Two hinges carry the 32 kg steel hood of an outdoor transformer cabinet, and each turns through 180° on a loose 8 mm pin. Each hinge has one leaf on the hood's roof, whose surface lies 7.25 mm from the pin's axis, and one against the rear face of the tank's front plate, 4.25 mm from the axis. A single design should serve both places. The pin offers 77.5 mm of straight length for two leaves with a thin spring washer between them. That washer also earths the hood, so the leaves' end faces must stay bare and clean in rain. At worst a hinge carries 160 N. Make 4,800 a year.

Bare end faces that must conduct for years in the rain rule out painted mild steel, so the leaf is 304. It is a 3 mm strip, laser-cut and curled at one end through 290° into a knuckle with an 8.5 mm bore, 0.25 mm clear of the pin all round.

The strip runs off as a tangent, so its outer face lies 4.25 + 3 = 7.25 mm from the axis, as the roof asks. On the front plate the same leaf is welded by its other face. Each leaf is 38 mm wide; two fill 76 mm of pin and leave room for the washer. It reaches 30 mm from the axis, for the welds. A 160 N pull along the leaf bends the knuckle's root to 160 x 5.75 / 57 = 16 MPa.

The part in OpenSCAD (millimetres):

```openscad
// Hinge leaf. The knuckle lies round x, and the leaf runs to -y under it.

$fn = 96;

LEAF_W = 38;
LEAF_T = 3;
LEAF_L = 30;
HINGE_PIN_D = 8;
KNUCKLE_CURL = 290;
KNUCKLE_R = HINGE_PIN_D / 2 + 0.25;

outer = KNUCKLE_R + LEAF_T;

function polar(radius, angle) = radius * [cos(angle), sin(angle)];

module knuckle_profile() {
    difference() {
        circle(outer);
        circle(KNUCKLE_R);
        polygon([[0, 0], polar(2 * outer, KNUCKLE_CURL - 90), [0, -2 * outer]]);
    }
}

module leaf() {
    rotate([90, 0, 90])
        linear_extrude(LEAF_W, center = true)
            union() {
                knuckle_profile();
                translate([-LEAF_L, -outer])
                    square([LEAF_L, LEAF_T]);
            }
}

leaf();
```
